- Two of these tie the left and right track frames of a 600 kg crawler together and carry its body.
- Ends: each meets the flat inner face of a frame plate. The two faces are 366.1 mm apart. Each plate has a 10 mm vent hole on the member's axis.
- On top: two square posts, 50.8 mm wide, 120 mm either side of the middle, welded all round. On one of the two members, a 6.35 mm rib is also welded flat on top, over the last 25 mm at each end.
- Underneath: an M8 weld stud 120 mm either side of the middle, for a skid plate.
- Track centres: 235 mm either side of the middle.
- Worst loads on one member: the whole robot's weight on it, 2.95 kN at each track; or 690 N m of twist, when the robot stands on two opposite corners.
- Under water, in grit.
- 120 a year.

Twist decides the section: an open channel would be soft in it, so I take a closed square tube. It also gives flat faces for the posts above and the studs below.

The 50.8 mm posts need room for a weld on each side. On a 76.2 mm tube, whose corners take 7 mm a side, there is still 5.6 mm of flat beyond the post.

With a 4.76 mm wall, the twist gives 690,000 / (2 x 71.4² x 4.76) = 14 MPa. In bending, each track's 2.95 kN acts 115 mm outside its post: 340 N m on about 30,000 mm³, or 11 MPa. S355 has ample reserve for knocks and for the welds.

The tube is sawn square to 366.1 mm and needs no other work. The frame plates close its ends, and their vent holes let welding gas out. Left open, these holes would let in water and grit, which would stay and rust the tube from inside. So they are welded shut once posts, studs and ribs are on and the tube is cold, while they can still be reached.

CAD program (CadQuery, mm):

```python
"""Cross tube, along z from one frame plate to the other, with its middle at the origin; its top faces +y."""

import cadquery as cq

PLATE_8 = 7.94
TRACK_X = 235
FRAME_GAP = 88
FRAME_W = FRAME_GAP + 2 * PLATE_8
FRAME_X = TRACK_X - FRAME_W / 2
CROSS_TUBE = 76.2
CROSS_WALL = 4.76
size = CROSS_TUBE
wall = CROSS_WALL
start = -FRAME_X
end = FRAME_X

bore = (
    cq.Workplane("XY", origin=(0, 0, start))
    .rect(size - 2 * wall, size - 2 * wall)
    .extrude(end - start)
    .edges("|Z")
    .fillet(0.5 * wall)
)

result = (
    cq.Workplane("XY", origin=(0, 0, start))
    .rect(size, size)
    .extrude(end - start)
    .edges("|Z")
    .fillet(1.5 * wall)
    .cut(bore)
)
```
